Please design the core of the rotor for a two-pole, 60 Hz induction motor built into a grinding spindle. It carries the magnetic field and passes the torque to the shaft: 2.1 N·m running at about 3,490 rpm, and up to 12 N·m at starting, by estimate.

Measure rearward from the shaft's 42 mm shoulder. The seat behind it is 36.035 to 36.051 mm in diameter and 90 mm long. The stator spans the same 90 mm, with a 66 mm bore and 24 slots. Play in the fits may put the shaft 0.023 mm off centre.

The cage has 17 copper bars, 6 mm round, on a 56.5 mm circle. They are torch-brazed in place into copper rings, 64.5 mm outside and 44 mm inside, one against each end of the core.

The motor is enclosed, so its heat leaves slowly. We make 200 a year, too few for press tools.

At starting the field sweeps the rotor at 60 Hz, and solid iron would carry large eddy currents. The core is therefore a 90 mm stack of 0.5 mm electrical steel sheets, laser-cut because 200 motors a year do not pay for a press tool.

The outside is 65.3 mm, a 0.35 mm air gap. That is over ten times the possible offset of the shaft, while a wider gap would draw more magnetising current.

Bar holes are 6.1 mm, which leaves 0.1 mm of play for the bars to slide in. Only 1.35 mm of iron lies outside each hole. A 1 mm slit cuts through it, so that flux does not leak round the bar. The teeth between holes are 4.3 mm at their narrowest.

Bore and outside are ground after brazing. The 36 mm bore is shrunk onto the shaft without a key: 12 N·m needs only 12/(0.018 × 0.12 × π × 36 × 90) = 0.55 MPa at a friction of 0.12.

The model, in OpenSCAD:

```openscad
// Rotor core.

$fn = 192;

STATOR_BORE = 66;
STACK_L = 90;
AIR_GAP = 0.35;
ROTOR_BORE = 36;
BARS = 17;
BAR_CIRCLE = 56.5;
BAR_HOLE = 6.1;
BAR_SLIT = 1;
ROTOR_D = STATOR_BORE - 2 * AIR_GAP;
stock = 0;

module bar_slot() {
    circle(d = BAR_HOLE);
    translate([0, -BAR_SLIT / 2])
        square([BAR_HOLE, BAR_SLIT]);
}

module core() {
    linear_extrude(height = STACK_L)
        difference() {
            circle(d = ROTOR_D + stock);
            circle(d = ROTOR_BORE - stock);
            for (i = [0 : BARS - 1])
                rotate(i * 360 / BARS)
                    translate([BAR_CIRCLE / 2, 0])
                        bar_slot();
        }
}

core();
```
